- Closes the idle end of a brush roller and gives it a journal to turn on.
- Datum: the end face of the roller's tube, counted outward.
- Tube: Ø25 outside, bore 20.6 mm at the mouth, narrowing by 0.5° a side inward. The plug must not come loose.
- Fixed acetal bush: bore 5.2 mm, from 0.3 to 7.5 mm. It runs dry.
- Speed 1,200 rpm. A jam puts 12 N on the roller's rim, about half of it on this end. The torque comes in at the other end.
- Dust and hair.
- 200,000 a year.

Nylon on acetal runs dry better than either does on itself, so PA6 is the natural partner for the bush. The load is small: 6 N on a 5 mm journal with 6.7 mm in the bush is 0.18 MPa, at 0.31 m/s.

The journal is 7 mm long and ends just inside the bush, with a rounded tip to lead it in.

The plug goes 10 mm deep into the tube and tapers with it, from 20.66 to 20.48 mm. It is about 0.05 mm too large all the way down and grips over its whole length, without glue.

It is a cup about 2 mm thick rather than a solid block, and a small core reaches up into the journal. Even walls keep the journal round as it cools. The shape draws straight, with no slides.

The model, in CadQuery:

```python
"""Roller plug."""

import cadquery as cq

# A profile (radius, z) revolved about an upright axis.
plug = (
    cq.Workplane("XZ")
    .moveTo(0, 7)
    .lineTo(2.5 - 0.5, 7)
    .tangentArcPoint((2.5, 7 - 0.5), relative=False)
    .lineTo(2.5, 0)
    .lineTo(10.33, 0)
    .lineTo(10.24, -10)
    .lineTo(8.4, -10)
    .lineTo(8.2, -2.2)
    .lineTo(1, -2.2)
    .lineTo(0.9, 4)
    .lineTo(0, 4)
    .close()
    .revolve(360, (0, 0, 0), (0, 1, 0))
)

result = plug
```
